A bag of 3 kg hangs on this branch of a children's cart, and children pull the cart by it, with up to 90 N horizontally at its outer end.

It is glued at both ends. At the root is a 12 mm hole, 17 mm deep, in a wooden post, and it slopes up 27 degrees from horizontal. At the tip is a wooden ball with an 8 mm bore, 13 mm deep, which opens in a flat 13.3 mm across. Along the axis, from the point where it leaves the post's face, the ball's flat is at 66 mm and its centre at 76 mm.

It is used indoors, within reach of three-year-olds. Make 5,000 a year.

Beech suits a thin round part that is bent and handled: it is tough, turns cleanly and glues well. The grain runs along the axis.

The body is 11.9 mm thick, 0.1 mm under its hole to leave room for glue. It is 83 mm long, 17 mm in the post and 66 mm outside. A sideways pull acts wholly across the peg. With a lever of up to 79 mm, 90 N gives about 43 MPa at the root, under half of what beech bears.

At the tip a shoulder meets the ball's flat and sets its position. Beyond it a tenon, 7.9 mm thick and 12 mm long, stops 1 mm short of the bore's end, where spare glue can collect. Both ends have a 0.5 mm chamfer to start them in their holes. The free length is varnished; the glued ends stay bare.

CAD program (CadQuery, mm):

```python
"""Peg. Along z, from the point where it leaves the post."""

import cadquery as cq

PEG_D, PEG_REACH = 12, 76  # reach: from the post's face to the ball's centre
BALL_FLAT = 10
PEG_SEAT, TENON_D, TENON_L = 17, 8, 12  # glued into the post and the ball
GLUE_PLAY, CHAMFER = 0.1, 0.5

result = (
    cq.Workplane("XY", origin=(0, 0, -PEG_SEAT))
    .circle((PEG_D - GLUE_PLAY) / 2)
    .extrude(PEG_SEAT + PEG_REACH - BALL_FLAT)
    .faces(">Z")
    .workplane()
    .circle((TENON_D - GLUE_PLAY) / 2)
    .extrude(TENON_L)
    .faces("<Z or >Z")
    .edges()
    .chamfer(CHAMFER)
)
```
